When the user unlatches the small door over a camera's focusing screen, something must swing it 90° open and hold it there as a sunshade. Please design that piece.

The door is 108.4 mm high and hinged along one long edge by folded cloth. The fold leaves a gap of 1.0 mm, and so do the folded leather flaps at the door's top and bottom. Everything must lie in these gaps when shut. The picture opening is 102 mm high, centred on the door, and must stay clear.

With the camera on its side, the open door needs 12.5 N mm about its hinge to stay up. Shut, the catch can hold back 60 N mm. The piece works outdoors, next to leather that may be damp. Yearly need: 1,000.

A thin wire fits the 1.0 mm gap, so the hinge line itself becomes the spring: a straight bar that twists, with a leg at each end, one bearing on the frame and one on the door. It is bent from 0.8 mm stainless spring wire, which stands damp leather.

The legs are 105 mm apart, so their inner sides clear the 102 mm opening by 1.1 mm at each end. They are 30 mm long, and the bends have a 1.5 mm radius on the wire's centre.

Bar and legs together give about 24.4 N mm per radian. The shape is the shut one, with both legs in one plane. To work, the wire must be set with its legs 125° apart when free. That gives 24.4 × 2.18 = 53 N mm shut and 24.4 × 0.61 = 15 N mm at 90°. The margin when open is small, so the first piece's free angle should be checked.

CAD program (OpenSCAD, mm):

```openscad
// Hood spring. Torsion bar in the hinge's fold; its legs lie in the flaps, one against the frame and one against the door.

$fn = 96;

HOOD_WIRE = 0.8;
HOOD_SPAN = 105;
HOOD_LEG = 30;

WIRE_BEND = 1.5;

eps = 0.01;

// Wire bent to a U: its back lies along y, its legs point to -z.
module staple(d, span, leg) {
    y = span / 2;
    r = WIRE_BEND;

    union() {
        // back
        translate([0, -(y - r) - eps, 0])
            rotate([-90, 0, 0])
                cylinder(d = d, h = 2 * (y - r + eps));

        for (side = [0, 1])
            mirror([0, side, 0]) {
                // bend
                translate([0, y - r, -r])
                    rotate([90, 0, 90])
                        rotate_extrude(angle = 90)
                            translate([r, 0])
                                circle(d = d);

                // leg
                translate([0, y, -leg])
                    cylinder(d = d, h = leg - r + eps);
            }
    }
}

staple(HOOD_WIRE, HOOD_SPAN, HOOD_LEG);
```
